An air nipper that cuts sprues has to stand out from the robot's pedestal, at 47° to the floor. Design what holds it there.

Datum is the lower of two M8 threads in a pad on the pedestal's vertical side; the second is 47 mm further up the slope. All positions run along the slope, then across it toward the upper side. The nipper has a 46 mm square body and two M6 threads at 557 mm, at −4.5 and +13.5. Its 10 mm air inlet points back toward the pedestal's side at 537, +4.5. The nipper's valve, 48 x 35 mm, sits on the same face, held by two M3 screws at 311, ±11.

Nipper and valve weigh 0.5 and 0.2 kg. People will lean on the nipper's tip, at 653 mm, so 100 N sideways there mustn't leave anything bent. One per robot, 300 a year.

Everything mounts on one plane, so a flat bar does the job: 6061, 55 x 10 mm, sawn to 586 mm, drilled and anodised. There is nothing to bend or weld.

The bar stands on edge, so the nipper's weight bends it the stiff way and hardly counts. The 100 N push bends it the weak way. At the upper M8 hole that is 100 x 606/767 = 79 MPa, far below the alloy's yield. The tip does swing about 23 mm under that push, then springs back.

At 55 mm the bar is wider than the nipper, whose body lies flush with the upper edge.

The two pedestal holes are 9 mm and the nipper's 6.6 mm, all plain. The valve's M3 holes are tapped into the bar, so it needs no nuts. A 12 mm hole lets the air inlet through with 1 mm all round, and the tube can run behind the bar.

CAD program (FreeCAD, mm):

```python
"""Strut. x runs up the slope from the bar's lower end, so the datum, the lower M8 hole, is at x = 18, y = 0. y points to the upper side. The pad's side is z = 0; nipper and valve sit on z = 10."""

import FreeCAD as App
import Part
from FreeCAD import Vector

CLEARANCE = {3: 3.4, 4: 4.5, 5: 5.5, 6: 6.6, 8: 9, 10: 10.5, 12: 13.5}
STRUT_LENGTH = 586
STRUT_WIDTH = 55
STRUT_THICK = 10
STRUT_SCREWS = (18, 65)
STRUT_EDGE = 0.5  # the bar is extruded with round edges
NIPPER_AT = 545
NIPPER_SIDE = 46
STRUT_VALVE_AT = 312
NIPPER_INLET = (10, 10, 16)


def drill(shape, *patterns):
    """Cuts patterns of through holes, each (spots, diameter), along z."""
    holes = [Part.makeCylinder(d / 2, STRUT_THICK + 2, Vector(u, v, -1)) for spots, d in patterns for u, v in spots]
    return shape.cut(holes)


FLAT_VALVE_SCREWS = [(17, -11), (17, 11)]
NIPPER_HOLES = [(30, side * 9) for side in (-1, 1)]
NIPPER_ASIDE = (STRUT_WIDTH - NIPPER_SIDE) / 2
STRUT_HOLES = dict(pedestal=([(u, 0) for u in STRUT_SCREWS], CLEARANCE[8]),
                   valve=([(STRUT_VALVE_AT + u, v) for u, v in FLAT_VALVE_SCREWS], 3),
                   nipper=([(NIPPER_AT + u, NIPPER_ASIDE - v) for u, v in NIPPER_HOLES], CLEARANCE[6]),
                   inlet=([(NIPPER_AT + NIPPER_INLET[0], NIPPER_ASIDE)], NIPPER_INLET[1] + 2))

strut = Part.makeBox(STRUT_LENGTH, STRUT_WIDTH, STRUT_THICK, Vector(0, -STRUT_WIDTH / 2, 0))
strut = strut.makeFillet(STRUT_EDGE, [e for e in strut.Edges if abs(e.Length - STRUT_LENGTH) < 1e-6])
strut = drill(strut, *STRUT_HOLES.values())

result = strut
Part.show(result)
```
